When a boom's hinge has opened fully, a spring leaf drops over this part and locks it.

- It sits in a reamed 4 mm hole in an aluminium hinge half. The wall there is 8 mm thick, and nothing may stand out inside.
- The leaf is spring steel, 0.5 mm thick and 12 mm wide, with a 5.2 mm hole. Its end is bent up and slides over the part by itself as the hinge closes on its stop.
- The latched leaf must press on a firm seat and not rattle.
- It takes a sideways force of 50 N from the leaf.
- The leaf is lifted by a finger to refold, so keep the height under 3 mm.
- Twenty-four are needed a year.

A steel leaf would soon wear an aluminium nub, so the catch is a separate pin, turned from 42CrMo4 rod and nickel-plated.

Its shank is 3.96 mm in diameter and 6 mm long, so it stays 2 mm short of the wall's inner face. It is a loose fit, with 0.02 mm all round for the retaining compound that holds the pin in; without it the pin would drop out when the leaf is lifted. A collar of 7 mm sets the depth. It stands 0.3 mm proud, which makes the leaf press on it and not on the hinge around it.

The nose is 5 mm in diameter, 0.1 mm clear all round in the leaf's hole. Its flank is straight up to 1.6 mm. The latched leaf lies between 0.3 and 0.8 mm, so 0.8 mm of straight flank remains above it. A 1 mm chamfer then leads the leaf over, up to a total height of 2.6 mm.

At 50 N the shank sees about 4 MPa in shear.

The model, in build123d:

```python
"""Latch pin."""

from build123d import *

CATCH_D = 5
CATCH_H = 2.6
CATCH_SHANK = (4, 6)
CATCH_COLLAR = (7, 0.3)  # the latched leaf presses on it


def outline(points, plane=Plane.XY):
    with BuildSketch(plane) as sketch:
        with BuildLine():
            Polyline(*points, close=True)
        make_face()
    return sketch.sketch


def turn(profile):
    """Revolves (radius, z) corners about the z axis."""
    revolve(outline(profile, Plane.XZ), Axis.Z)


nose = [(CATCH_D / 2, CATCH_H - 1), (CATCH_D / 2 - 1, CATCH_H)]

shank, long, collar, seat = CATCH_SHANK[0] / 2 - 0.02, CATCH_SHANK[1], CATCH_COLLAR[0] / 2, CATCH_COLLAR[1]
with BuildPart() as pin:
    turn([(0, -long), (shank - 0.3, -long), (shank, 0.8 - long), (shank, 0), (collar, 0), (collar, seat), (CATCH_D / 2, seat), *nose, (0, nose[-1][1])])

result = pin.part
```
